For the cable entry of a gripper, please draw the nut that squeezes the seal. Zero is the outside of the cover, distances outward in mm.

A brass gland stands out to 5.2, with an M10 x 1 thread from 0.6. In it sits a rubber ring, about 7.8 across, round a 5 mm cable. The ring's free end stands at 6.4, and it seals when pressed back to 5.7. The nut should then rest on the cover, so that nobody can overtighten it.

The cable gets bent at the exit by the robot's wrist, so nothing there may cut its jacket. The fitter uses a 13 mm spanner. Keep within 10 mm of the cover and 20 mm across. The pull on the cable is taken elsewhere. Dry, indoors; 3,000 a year.

The inner shoulder lies 5.7 mm from the nut's face, so the seal has its right squeeze just as the nut meets the cover. The M10 x 1 thread is 4.2 mm long and overlaps the gland's by 3.6 mm. Behind it a 10.3 mm relief gives the threading tool its run-out.

The cable leaves through a 5.6 mm hole in a domed face. The hole's mouth is rounded to a radius of 1 mm, and the round runs into the dome without an edge. A 0.2 mm chamfer would leave two corners, and the jacket would rub on them at every bend of the wrist. The wall there is 1.9 mm thick, so 0.9 mm of straight hole remains behind the round. The nut is 15.5 mm across and 7.6 mm long, with two flats 13 mm apart for the spanner. At the flats 1.35 mm of wall remains over the relief.

The rubber's squeeze is a small load, but once the nut rests on the cover its thread also takes the spanner's pull. Tightened to 1 N m, that is about 500 N, or 9 MPa of shear if half of the 3.6 mm overlap is solid thread. Acetal bears some 50 MPa, so it is strong enough, and it is kind to the jacket. It is turned and threaded from black bar, and the flats are milled. A mould with an unscrewing core would hardly pay at 3,000 a year.

CAD program (build123d, mm):

```python
"""Gland nut."""

from build123d import *

LEAD_IN = 0.3  # chamfer round the outer rim of the domed face
NUT_D, NUT_AF, NUT_L, NUT_HOLE = 15.5, 13, 7.6, 5.6
NUT_MOUTH_R, NUT_RIM = 1, 6.7  # the round at the hole's mouth, where the cable bends; from it the domed face falls to the rim
NUT_DEPTH, NUT_THREAD, NUT_RELIEF = 5.7, 4.2, 10.3
GLAND_THREAD = 10
UP = (Align.CENTER, Align.CENTER, Align.MIN)

with BuildPart() as nut:
    with BuildSketch(Plane.XZ):
        with BuildLine():
            inside = [(NUT_HOLE, NUT_L - NUT_MOUTH_R), (NUT_HOLE, NUT_DEPTH), (NUT_RELIEF, NUT_DEPTH), (NUT_RELIEF, NUT_THREAD), (GLAND_THREAD, NUT_THREAD), (GLAND_THREAD, 0)]
            wall = Polyline(*[(d / 2, z) for d, z in (*inside, (NUT_D, 0), (NUT_D, NUT_RIM - LEAD_IN), (NUT_D - 2 * LEAD_IN, NUT_RIM))])
            crown = (NUT_HOLE / 2 + NUT_MOUTH_R, NUT_L)
            TangentArc(wall @ 0, crown, tangent=(0, 1))
            TangentArc(crown, wall @ 1, tangent=(1, 0))
        make_face()
    revolve(axis=Axis.Z)
    Box(NUT_D + 1, NUT_AF, NUT_L + 1, align=UP, mode=Mode.INTERSECT)

result = nut.part
```
